The shaft carries water at 2,500 bar to a spinning nozzle bar, at 1,250 rpm. Positions in mm along the axis, forward positive, from the housing's front face:

- Bearings, 20 bore: -64 to -50, and a thrust pair from -40 to -12
- Rear lip seal, 20 bore: -76 to -69, wet side behind
- Loose sleeve, 20.05 bore: -12 to 23; the shaft must seal and turn it
- Pulley, 20 bore, 6 key: 23 to 42
- Lid lip seal, 20 bore: 45 to 51
- Carbide inlet stem from behind: 13 pilot, M12 x 1.5, 59° cone; its shoulder sits at -97
- Nozzle bar: back face at 96, M18 x 1.5 socket, 60° seat 23 deep, tightened to 60 N m; a spanner has room from 59 to 77

Thrust is 7.1 kN forward, drive torque 17 N m at peak. We make 40 a year.

One piece from stem to bar leaves only two pressure joints. It is turned from 420 stainless and hardened to 35 HRC. Lip seals need at least 45 HRC to run on, so the bands under the two of them, -76 to -69 and 45 to 51, are then induction-hardened to 50 HRC; journals and sealing surfaces are ground afterwards.

The passage is 4 mm. At nearly 200 mm long it must be gun-drilled. The wall under the key seat, 4.5 mm thick, sees about 300 MPa of hoop stress at the bore. With the water's 250 MPa pressing on it, that makes about 480 MPa by von Mises, against a yield of some 850 MPa at 35 HRC.

A 27 mm collar between the bearings passes the 7.1 kN to the thrust pair. An O-ring groove seals and drives the sleeve, and a circlip groove holds the pulley, so no joint depends on stacked lengths.

The front ends in M18 x 1.5 and a 59° cone that meets its 60° seat at the nose. The shoulder stays 2 mm clear of the bar, so the cone always seats first. At 60 N m the thread clamps with about 17 kN against 7 kN from the water. Flats of 17 mm take the spanner. A 2 mm weep hole vents the stem's joint behind the rear seal.

The part in FreeCAD (millimetres):

```python
"""Swivel shaft."""

import math
import FreeCAD as App
import Part
from FreeCAD import Vector

X, Y, Z = Vector(1, 0, 0), Vector(0, 1, 0), Vector(0, 0, 1)
FINE = 1.5  # pitch of the fine threads
PULLEY_AT = 23
PULLEY_W = 19
SHAFT_D, PASSAGE, TIP_THREAD, TIP_L, TIP_RELIEF, TIP_GAP = 20, 4, 18, 19, 3.15, 2  # the gap lets the cone seat before the shoulder
SHAFT_AF, SHAFT_FLATS = 17, (59, 77)  # between lid and bar: a spanner holds the shaft here while the bar is tightened to 60 N m
SEAT_ANGLE, NOSE_ANGLE = 60, 59  # the water's joints are ground cones, metal on metal, that meet at the nose; the stem's joint weeps through this shaft, the bar's through the bar
CONE_NOSE, CONE_MOUTH, CONE_ROOT, WEEP_D = 6, 8, 15, 2
STEM_THREAD = 12
STEM_THREAD_L = 10
STEM_PILOT = 13
STEM_PILOT_L = 6
SWIVEL_BEARINGS = (-26, -40, -64)
SHAFT_END = -96
PULLEY_FLOAT = 0.6  # under its circlip
BAR_AT = 96


def chamfered(profile):
    """The corners (diameter, z) of a turned profile; a third number is a 45 degree chamfer between that diameter and its face."""
    points = []
    for k, (d, z, *edge) in enumerate(profile):
        if not edge:
            points.append((d, z))
            continue
        for other in (k - 1, k + 1):
            d1, z1 = profile[other % len(profile)][:2]
            points.append((d + math.copysign(2 * edge[0], d1 - d), z) if z1 == z else (d, z + math.copysign(edge[0], z1 - z)))
    return points


def turned(profile):
    """The half section, in the XZ plane, of a piece that is turned about z."""
    points = [Vector(d / 2, 0, z) for d, z in chamfered(profile)]
    return Part.Face(Part.makePolygon(points + points[:1]))


def key_seat(shaft, width, depth, z0, z1):
    """The cutter of a DIN 6885 key seat in the +x side of a shaft."""
    x, r = shaft / 2 - depth, width / 2
    low, high = z0 + r, z1 - r
    slot = Part.Wire([
        Part.LineSegment(Vector(x, r, low), Vector(x, r, high)).toShape(),
        Part.Arc(Vector(x, r, high), Vector(x, 0, z1), Vector(x, -r, high)).toShape(),
        Part.LineSegment(Vector(x, -r, high), Vector(x, -r, low)).toShape(),
        Part.Arc(Vector(x, -r, low), Vector(x, 0, z0), Vector(x, r, low)).toShape(),
    ])
    return Part.Face(slot).extrude(X * (depth + 1))


KEYWAY_20 = (6, 12.8)


def cone(wide, narrow, angle=SEAT_ANGLE):
    """The length of a cone between two diameters."""
    return (wide - narrow) / 2 / math.tan(math.radians(angle / 2))


BEARING_W = 14
JOURNAL = SHAFT_D + 0.01
LAND = SHAFT_D - 0.02
BEARINGS_BACK, BEARINGS_FRONT = SWIVEL_BEARINGS[2], SWIVEL_BEARINGS[0] + BEARING_W
COLLAR = (BEARINGS_BACK + BEARING_W, SWIVEL_BEARINGS[1])
SHAFT_GROOVE = (17, 14, 16.65)  # O-ring 17 x 2: it keeps the grease in, and turns the seal sleeve
PULLEY_GROOVE = (19, *(PULLEY_AT + PULLEY_W + PULLEY_FLOAT + z for z in (0, 1.3)))  # DIN 471 20
TIP_AT = BAR_AT - TIP_GAP
TIP_GROOVE = (TIP_THREAD - 2.3, TIP_AT, TIP_AT + TIP_RELIEF)
TIP_NOSE = TIP_AT + TIP_L + cone(CONE_ROOT, CONE_NOSE, NOSE_ANGLE)
TIP_CONE = [(CONE_ROOT, TIP_AT + TIP_L), (CONE_NOSE, TIP_NOSE)]
PILOT_END = SHAFT_END + STEM_PILOT_L
STEM_CORE, STEM_TAP, STEM_SEAT = STEM_THREAD - FINE, PILOT_END + STEM_THREAD_L + 1, PILOT_END + STEM_THREAD_L + 4
SWIVEL_SHAFT = [(STEM_PILOT, SHAFT_END, 0.3), (LAND, SHAFT_END, 1), (LAND, BEARINGS_BACK), (JOURNAL, BEARINGS_BACK), (JOURNAL, COLLAR[0]), (27, COLLAR[0], 0.3), (27, COLLAR[1], 0.3),
                (JOURNAL, COLLAR[1]), (JOURNAL, BEARINGS_FRONT), (LAND, BEARINGS_FRONT),
                *(corner for d, z0, z1 in (SHAFT_GROOVE, PULLEY_GROOVE) for corner in ((LAND, z0), (d, z0), (d, z1), (LAND, z1))),
                (LAND, TIP_AT, 0.5), TIP_GROOVE[:2], TIP_GROOVE[::2], (TIP_THREAD, TIP_GROOVE[2]), (TIP_THREAD, TIP_AT + TIP_L - (TIP_THREAD - CONE_ROOT) / 2), *TIP_CONE, (PASSAGE, TIP_NOSE),
                (PASSAGE, STEM_SEAT + cone(CONE_MOUTH, PASSAGE)), (CONE_MOUTH, STEM_SEAT), (STEM_CORE, STEM_SEAT), (STEM_CORE, STEM_TAP), (STEM_THREAD, STEM_TAP), (STEM_THREAD, PILOT_END), (STEM_PILOT, PILOT_END)]
SHAFT_KEY = (PULLEY_AT + 1, PULLEY_AT + PULLEY_W - 2)

shaft = turned(SWIVEL_SHAFT).revolve(Vector(0, 0, 0), Z, 360)
shaft = shaft.cut(key_seat(SHAFT_D, KEYWAY_20[0], 3.5, *SHAFT_KEY))
for s in (-1, 1):
    corner = Vector(s * (SHAFT_AF + SHAFT_D) / 2 - SHAFT_D / 2, -SHAFT_D / 2, SHAFT_FLATS[0])
    shaft = shaft.cut(Part.makeBox(SHAFT_D, SHAFT_D, SHAFT_FLATS[1] - SHAFT_FLATS[0], corner))
weep_hole = Part.makeCylinder(WEEP_D / 2, SHAFT_D / 2, Vector(0, -SHAFT_D / 2, (STEM_TAP + STEM_SEAT) / 2), Y)
shaft = shaft.cut(weep_hole)  # opens on the wet side of the rear lip seal

result = shaft
Part.show(result)
```
